A motor on the shoulder of a foundry robot needs a side wall round it that keeps out spray (IP54). The datum is the motor's axis and the milled seat on the casting. The motor is 176 mm square and ends 247 above the seat; its plugs reach 118 below the axis. Its cable comes up through a 48 mm hole centred 102 behind and 216 below the axis. In front, the seat ends along a line from about 117 ahead and 143 below the axis to 45 behind and 337 below. The whole wall must stay within the seat's outer edge. A flat ring, cut to suit the wall, lies under it with its top 5 above the seat; it also spans the rim of the motor's pocket in the seat, which is 194 mm square about the axis. A separate cover closes the end, with its inside 252 above the seat, and the rear, with its inside 152 behind the axis. Make 200 a year.

The wall has to enclose a motor and a cable hole, stay on an oblique seat and meet a cover on two sides. One strip of 2 mm DC01, laser cut and bent, does this without a seam of its own. It is 247 mm high, from the ring to the cover.

The top runs 95 above the axis, which leaves 5 mm over the motor. The front stands 102 ahead, 12 mm clear inside. The bottom lies 245 below, so its inner face passes 3 mm under the cable hole. A square lower front corner would hang off the seat, so the wall slopes there, from 2 ahead at the bottom to 150 below the axis at the front. A small bevel joins front and top. That makes four bends of less than 50° each.

Both ends stop at the rear cover. Their upper corners are rounded by 2 mm to fit inside the cover's bend, ready for welding. Powder coat follows.

The part in OpenSCAD (millimetres):

```openscad
// Shoulder wrap. The seat is z = 0, and the motor's axis stands on it at x = -315, y = -665; x points to the rear, and y down.

$fn = 96;

SHEET = 2;
FRAME = 5;
TURRET_FAR = 92;
SHOULDER_BOX = [[-165, 760], [-400, 760], [-417, 744], [-417, 515], [-317, 420], [-165, 420]];
SHOULDER_BOX_END = 346;

SHOULDER_PLAN = [for (p = SHOULDER_BOX) [p[0], -p[1]]];
SHOULDER_HEIGHT = SHOULDER_BOX_END - TURRET_FAR;
plan = SHOULDER_PLAN;
height = SHOULDER_HEIGHT;

rear = plan[0][0] + SHEET;
top = height - SHEET;
last = len(plan) - 1;
margin = 10;
front = -417 - margin;

// The box's outline, closed beyond the rear edge of the sheet.
module box_outline() {
    polygon([
        [rear + margin, plan[0][1]],
        for (i = [1 : last - 1]) plan[i],
        [rear + margin, plan[last][1]]
    ]);
}

// The bent sheet: its bends have a radius of SHEET inside and 2 * SHEET outside.
module folded() {
    difference() {
        offset(r = 2 * SHEET) offset(delta = -2 * SHEET) box_outline();
        offset(r = SHEET) offset(delta = -2 * SHEET) box_outline();
    }
}

// The wrap seen from the side, x and z, with its upper rear corner rounded.
module side() {
    hull() {
        translate([front, FRAME]) square([rear - SHEET - front, top - FRAME]);
        translate([front, FRAME]) square([rear - front, top - SHEET - FRAME]);
        translate([rear - SHEET, top - SHEET]) circle(r = SHEET);
    }
}

intersection() {
    linear_extrude(height = height + margin) folded();
    rotate([90, 0, 0]) linear_extrude(height = 760 + margin) side();
}
```
